Carry the circuit board of an eight-station pneumatic valve terminal and plug it onto the coils, sealed to IP65 in oil mist, -5 to 50 °C. x runs from mid-length, y from the panel, z from two end plates (x ±56 to ±76).

- Dowels: 3 mm at x ±70.7, y 16, 10.5 high.
- M4 lid screws, 0.4 N m, pass at x ±70.7, y 6 and 82. These spacings vary ±0.4 mm in x.
- Coil pins: eight pairs, 3.14 wide, at y 45.4, x -49.5 to 48.5, up to z 8.5. A foam strip round them, x ±56, 8 wide, squeezes to 2 mm on faces at z -0.4.
- Board: 1.6 mm, x ±58, y 16 to 83.8, underside at z 11.5, sockets 8.5 below. M3x6 screws at x ±42, y 24 and 74.
- Lid: at z 12.6, on a foam ring 133.5x84.3 about y 44, 1.75 wide, squeezed to 1.35.

20,000 a year.

The board must find sixteen pins and stay dry. At 20,000 a year, a die-cast A380 tray forms floor, windows and bosses in one shot, and its metal takes the M3 threads directly.

- *Guiding:* the dowels enter the 2.8 mm floor when the frame is still 10.5 mm up. The pins reach the sockets at 5.5 mm, so the frame is guided first.
- *Spacing:* one dowel hole is round, 3.2 mm. The other is a slot 4.4 mm long, which allows 0.7 mm each way. The screw holes are 5.5 mm.
- *Seals:* the strip's recess is 1.6 mm deep, which with the 0.4 mm below makes 2 mm. The ring's rebate is 1.35 mm deep, so the lid stops on metal. Screws and dowels stand outside the ring and need no seals.
- *Bosses:* their drillings end 4.5 mm above the underside, so they open no leak.
- *Corners:* these stay solid, to carry the screws' clamping.

The front edge is scalloped at each station.

The model, in CadQuery:

```python
"""Cover frame."""

import math

import cadquery as cq

STATIONS, PITCH = 8, 14
PLATE, HEIGHT, CROWN, EDGE_R = 20, 59, 1.2, 0.8
DEPTH = 88  # from the back to the flat fronts of the plates
STACK = STATIONS * PITCH
LENGTH = STACK + 2 * PLATE
STATION_Y = [(n + 0.5) * PITCH - STACK / 2 for n in range(STATIONS)]
CROWN_R = (math.pow(PITCH / 2, 2) + CROWN**2) / (2 * CROWN)
CAST_FILLET = 0.6
M3 = (3, 0.5, 2.5)
BODY_H = 58.6
BODY_BACK = 0.2
LEDGE = 41
PILOT = (47.5, -0.5)
COIL_Z = 4
SKIN = 1
CONTACT = 0.6
CONTACT_Z = COIL_Z - 0.8 - CONTACT
PILOT_Z = LEDGE + 0.5 + SKIN
FRAME_H = 12.6
LID_SCREW_Y = 70.7
LID_SCREW_IN = 6
LID_SCREWS = [(side * LID_SCREW_Y, z) for side in (-1, 1) for z in (LID_SCREW_IN, DEPTH - LID_SCREW_IN)]
LID_FLOAT = 5.5
DOWELS = [(side * LID_SCREW_Y, 16) for side in (-1, 1)]
DOWEL_HOLE, DOWEL_SLOT = 3.2, 1.2
TRAY, TRAY_FLOOR, REBATE = (-65, 65, 3.6, DEPTH - 3.6), 2.8, 2
LID_ROOM = 1.35
CONTACT_ROOM = 2
CONTACT_RECESS = CONTACT_ROOM - (HEIGHT - BODY_H)
END_POCKETS = [(way * LID_SCREW_Y - 2.6, way * LID_SCREW_Y + 2.6, 10.2, DEPTH - 10.2) for way in (-1, 1)]
SOCKET_Z = PILOT_Z + CONTACT_Z + CONTACT / 2
SOCKETS = [(y + PILOT[1], SOCKET_Z) for y in STATION_Y]
CONTACT_GASKET_W = 8
CONTACT_WINDOW = (5.6, 3)
BOARD_Z = 11.5
BOARD_SCREWS, BOARD_THREAD, BOSS_D = [(side * 3 * PITCH, z) for side in (-1, 1) for z in (24, 74)], 5.5, 7


def grown(span, by):
    return span[0] - by, span[1] + by, span[2] - by, span[3] + by


def drafted(span, radius, start, end, angle=2):
    """A rounded rectangular prism between two levels that narrows toward the second by the draft angle."""
    x0, x1, y0, y1 = span
    radius = min(radius, 0.45 * (x1 - x0), 0.45 * (y1 - y0))
    outline = cq.Sketch().rect(x1 - x0, y1 - y0).vertices().fillet(radius)
    return (
        cq.Workplane("XY", origin=((x0 + x1) / 2, (y0 + y1) / 2, start))
        .placeSketch(outline)
        .extrude(end - start, taper=angle)
    )


def holes(places, d, depth, top):
    return cq.Workplane("XY", origin=(0, 0, top)).pushPoints(places).circle(d / 2).extrude(-depth)


def scalloped_body():
    body = drafted((-LENGTH / 2, LENGTH / 2, BODY_BACK, DEPTH), EDGE_R, FRAME_H, 0, 1)
    # the front edge between the end plates is formed by the crowns alone
    body = body.cut(cq.Workplane("XY", origin=(0, DEPTH, 0)).rect(STACK - 2, 2).extrude(FRAME_H))
    for y in STATION_Y:
        crown = (
            cq.Workplane("XY", origin=(y, DEPTH + CROWN - CROWN_R, FRAME_H))
            .circle(CROWN_R)
            .extrude(-FRAME_H, taper=1)
        )
        body = body.union(crown)
    return body


def frame_casting():
    frame = scalloped_body()
    for span in [TRAY, *END_POCKETS]:
        pocket = drafted(span, 3, FRAME_H, TRAY_FLOOR)
        frame = frame.cut(pocket.faces("<Z").edges().fillet(2 * CAST_FILLET))
    frame = frame.cut(drafted(grown(TRAY, REBATE), 3 + REBATE, FRAME_H, FRAME_H - LID_ROOM, 5))

    bosses = (
        cq.Workplane("XY", origin=(0, 0, TRAY_FLOOR))
        .pushPoints(BOARD_SCREWS)
        .circle(BOSS_D / 2)
        .extrude(BOARD_Z - TRAY_FLOOR, taper=2)
    )
    frame = frame.union(bosses)

    w, h = CONTACT_WINDOW
    for x, y in SOCKETS:
        frame = frame.cut(drafted((x - w / 2, x + w / 2, y - h / 2, y + h / 2), 1, TRAY_FLOOR, 0, 5))

    gasket = (-STACK / 2, STACK / 2, SOCKET_Z - CONTACT_GASKET_W / 2, SOCKET_Z + CONTACT_GASKET_W / 2)
    return frame.cut(drafted(grown(gasket, 0.4), 1.5, 0, CONTACT_RECESS, 5))


dowel_slot = (
    cq.Workplane("XY")
    .pushPoints(DOWELS[:1])
    .slot2D(DOWEL_SLOT + DOWEL_HOLE, DOWEL_HOLE)
    .extrude(FRAME_H)
)

result = (
    frame_casting()
    .cut(holes(BOARD_SCREWS, M3[0], BOARD_THREAD, BOARD_Z))
    .cut(holes(BOARD_SCREWS, M3[2], BOARD_THREAD + 3 * M3[1], BOARD_Z))
    .cut(holes(LID_SCREWS, LID_FLOAT, FRAME_H, FRAME_H))
    .cut(holes(DOWELS[1:], DOWEL_HOLE, FRAME_H, FRAME_H))
    .cut(dowel_slot)
)
```
